The left hand of a toy robot is a fixed claw that a child turns about an upright wrist bar; it lifts nothing. The bar is 2.4 mm thick and stands between two faces 4.0 mm apart, and the hand is pushed onto it from the outside. Taking the bar's axis as datum, a separate round cap with a 3.6 mm push-fit bore, 6.6 mm deep, has to sit behind the wrist, with its axis 3.5 mm outward and its mouth 17.4 mm back. The hand must stay at any angle over some 100 degrees, and 200,000 left hands are made each year.

The palm is a plate 3.8 mm thick, which turns between the wrist's faces with 0.1 on each side. Its clip opens inward, because the hand comes from outside. The 2.3 mm bore is sprung 0.1 on the bar, and a 2.1 throat keeps it there. A slit behind the bore and a slot on either side free both jaws, so they bend as springs and do not crack at the root.

A second clip with the same bore, throat and slit lies 5.6 mm ahead. Only its rear jaw is free to bend, as the front one is solid with the fist. Away from the wrist the claw can be fuller: its back is 5.8 thick and its fist 7.0. A window and two pockets, 2.9 deep, lighten the back.

The palm runs 17.4 mm back and ends in a 3.6 mm stem, 6.0 long, with a lead-in. The cap seats on the palm's end before the stem reaches its floor.

One ABS moulding does it all. It parts through the middle of its thickness, with the clips, slots and window drawn straight.

The model, in build123d:

```python
"""Hand left. A fixed claw with a stem. The origin is in the clip that sits on the forearm's bar."""

import math
from build123d import *

DRAFT = 1.0
PLAY = 0.2  # running fits, on the diameter
TIGHT = 0.1  # how far a clip is sprung open on its bar
BARB = 0.2  # a clip's throat is this much narrower than its bore
SLIT = 1.0  # lets a clip's arms bend
LEAD = 0.3  # lead-in of pegs and sockets
WRIST_BAR_D = 2.4
WRIST_GAP = 4.0
HAND_PALM = [(1.6, 17.4), (1.6, 2.6), (-2.6, 2.3, 0.4), (-2.6, -8.6), (7, -8.6), (7, 8), (5.4, 17.4)]
HAND_BACK = [(4.6, 13.6, 1), (4.6, -7), (7.4, -9.8, 1), (11.2, -8.8, 2), (11.4, -1.4, 6), (10.4, 4, 20), (7.4, 13.6, 1.5)]
FIST = [(-2.8, -9.2, 0.8), (2.1, -12.8, 2), (7.6, -9.4, 0.8), (6, -7, 0.6), (2, -8.6, 1), (-1.6, -7.4, 0.6)]
HAND_SLIT, HAND_CLIP_PITCH = (4.4, 1.8), 5.6
HAND_THICK, FIST_THICK = 5.8, 7.0
HAND_WINDOW = [(5.8, -4.6), (9.8, -4.6), (9.8, -1.8), (5.8, -1.8)]
HAND_POCKETS = [[(5.9, -0.4), (9.8, -0.4), (9, 4), (7.2, 10), (5.9, 10)], [(7.8, -8), (9.8, -7.8), (9.8, -5.8), (6.4, -5.8)]]
STEM_X, STEM_D, STEM = 3.5, 3.6, (17.4, 23.4)
SIDE, PLAN = Plane.YZ, Plane.XY  # sketches of (y, z) stacked along x, and of (x, y) along z
FRONT = Plane.XZ  # sketches of (x, z), stacked along -y


def slope(degrees):
    return math.tan(math.radians(degrees))


def rectangle(u0, u1, v0, v1, radius=0):
    return [(u0, v0, radius), (u1, v0, radius), (u1, v1, radius), (u0, v1, radius)]


def centred(size, at=(0, 0), radius=0):
    return rectangle(at[0] - size[0] / 2, at[0] + size[0] / 2, at[1] - size[1] / 2, at[1] + size[1] / 2, radius)


def turned_by(points, degrees, to=(0, 0)):
    c, s = math.cos(math.radians(degrees)), math.sin(math.radians(degrees))
    return [(to[0] + c * u - s * v, to[1] + s * u + c * v, *rest) for u, v, *rest in points]


def inset(points, by):
    """The outline with its edges moved inward, all by one amount or each by its own; corner radii follow."""
    corners = [Vector(p[0], p[1]) for p in points]
    by = by if isinstance(by, list) else [by] * len(points)
    hand = math.copysign(1, sum(a.cross(b).Z for a, b in zip(corners, corners[1:] + corners[:1])))
    moved = []
    for k, corner in enumerate(corners):
        a, b = (corner - corners[k - 1]).normalized(), (corners[(k + 1) % len(corners)] - corner).normalized()
        sine = a.cross(b).Z * hand
        spot = corner + (b * by[k - 1] - a * by[k]) / sine
        radius = points[k][2] if len(points[k]) > 2 else 0
        moved.append((spot.X, spot.Y, radius and max(radius - math.copysign(1, sine) * min(by[k - 1], by[k]), 0.25)))
    return moved


def outline(points, plane, height=0.0):
    """A sketch through points (u, v) or (u, v, corner radius), at that height above the plane."""
    corners, turns = [plane.from_local_coords((p[0], p[1], height)) for p in points], []
    for k, corner in enumerate(corners):
        a, b = (corners[k - 1] - corner).normalized(), (corners[(k + 1) % len(corners)] - corner).normalized()
        radius, half = points[k][2] if len(points[k]) > 2 else 0, math.acos(a.dot(b)) / 2
        reach = radius / math.tan(half)
        turns.append((corner + a * reach, corner + (a + b).normalized() * (radius / math.sin(half) - radius), corner + b * reach))
    edges = []
    for turn, following in zip(turns, turns[1:] + turns[:1]):
        if (turn[0] - turn[2]).length > 1e-6:
            edges.append(Edge.make_three_point_arc(*turn))
        edges.append(Edge.make_line(turn[2], following[0]))
    return Face(Wire(edges))


def pad(points, start, end, plane=SIDE, draft=0.0, bevel=0.0, mode=Mode.ADD):
    """Extrudes an outline from start to end, narrowing by the draft; bevel breaks the far edge, all round or edge by edge."""
    if not draft and not bevel:
        return extrude(outline(points, plane, start), amount=end - start, dir=plane.z_dir, mode=mode)
    deep = max(bevel) if isinstance(bevel, list) else bevel
    shoulder = end - math.copysign(deep, end - start)
    narrow = inset(points, abs(shoulder - start) * slope(draft))
    sections = [outline(points, plane, start), outline(narrow, plane, shoulder)]
    if deep:
        sections.append(outline(inset(narrow, bevel), plane, end))
    return loft(sections, ruled=True, mode=mode)


def lathe(profile, at=(0, 0), plane=SIDE, mode=Mode.ADD):
    """Revolves a profile of (radius, height) about the plane's normal through at."""
    centre = plane.from_local_coords(at)
    return revolve(outline(profile, Plane(centre, plane.x_dir, -plane.y_dir)), Axis(centre, plane.z_dir), mode=mode)


def peg(at, d, start, end, plane=SIDE, draft=0.0, lead=0.0, mode=Mode.ADD):
    """A round peg of diameter d at its free end, with a lead-in there."""
    way, r = math.copysign(1, end - start), d / 2
    tip = [(r, end - way * lead), (r - lead, end)] if lead else [(r, end)]
    return lathe([(0, start), (r + abs(end - start) * slope(draft), start), *tip, (0, end)], at, plane, mode)


def hole(at, d, mouth, floor, plane=SIDE, draft=0.0, lead=0.0):
    """A round hole of diameter d at its floor, with a lead-in at its mouth."""
    way, wide = math.copysign(1, floor - mouth), d / 2 + abs(floor - mouth) * slope(draft)
    rim = [(wide + lead, mouth), (wide, mouth + way * lead)] if lead else [(wide, mouth)]
    return lathe([(0, mouth), *rim, (d / 2, floor), (0, floor)], at, plane, Mode.SUBTRACT)


def slot(at, length, width, degrees=0):
    """The outline of a round-ended slot."""
    return turned_by(centred((length, width), radius=width / 2 - 0.05), degrees, at)


def clip(at, bar, degrees, reach, slit, start, end, plane=SIDE, tight=TIGHT, draft=0.0):
    """Cuts a C-clip that is sprung on its bar; the mouth opens toward degrees and flares out to reach, and a slit (length, width) runs back from its middle."""
    half, neck, (length, width) = (bar - tight - BARB) / 2, 0.25 * bar, slit
    mouth = [(0, -half), (neck, -half), (reach + 0.2, -half - LEAD), (reach + 0.2, half + LEAD), (neck, half), (0, half)]
    hole(at, bar - tight, start, end, plane)
    pad(turned_by(mouth, degrees, at), start, end, plane, mode=Mode.SUBTRACT)
    pad(turned_by(slot((-length / 2, 0), length, width), degrees, at), start, end, plane, draft=-draft, mode=Mode.SUBTRACT)


palm = (WRIST_GAP - PLAY) / 2
with BuildPart() as hand:
    for way in (1, -1):
        pad(HAND_PALM, 0, way * palm, PLAN)
        pad(HAND_BACK, 0, way * HAND_THICK / 2, PLAN, bevel=0.6)
        pad(FIST, 0, way * FIST_THICK / 2, PLAN, draft=DRAFT, bevel=0.4)
    for y in (0, -HAND_CLIP_PITCH):
        clip((0, y), WRIST_BAR_D, 180, -HAND_PALM[2][0], HAND_SLIT, -palm, palm, PLAN)
    for y in (-HAND_CLIP_PITCH / 2, HAND_CLIP_PITCH / 2):  # frees both jaws of the wrist's clip
        pad(slot((0, y), 2 * HAND_SLIT[0], SLIT), -palm, palm, PLAN, mode=Mode.SUBTRACT)
    lathe([(0, -1), (1.1, -1, 1), (1.1, 9.4, 1), (0, 9.4)], (10.9, 0), FRONT)
    pad(HAND_WINDOW, -HAND_THICK, HAND_THICK, PLAN, mode=Mode.SUBTRACT)
    for pocket in HAND_POCKETS:
        pad(pocket, -HAND_THICK / 2, 0, PLAN, mode=Mode.SUBTRACT)
    peg((STEM_X, 0), STEM_D, -STEM[0] + 1, -STEM[1], FRONT, lead=LEAD)

result = hand.part
```
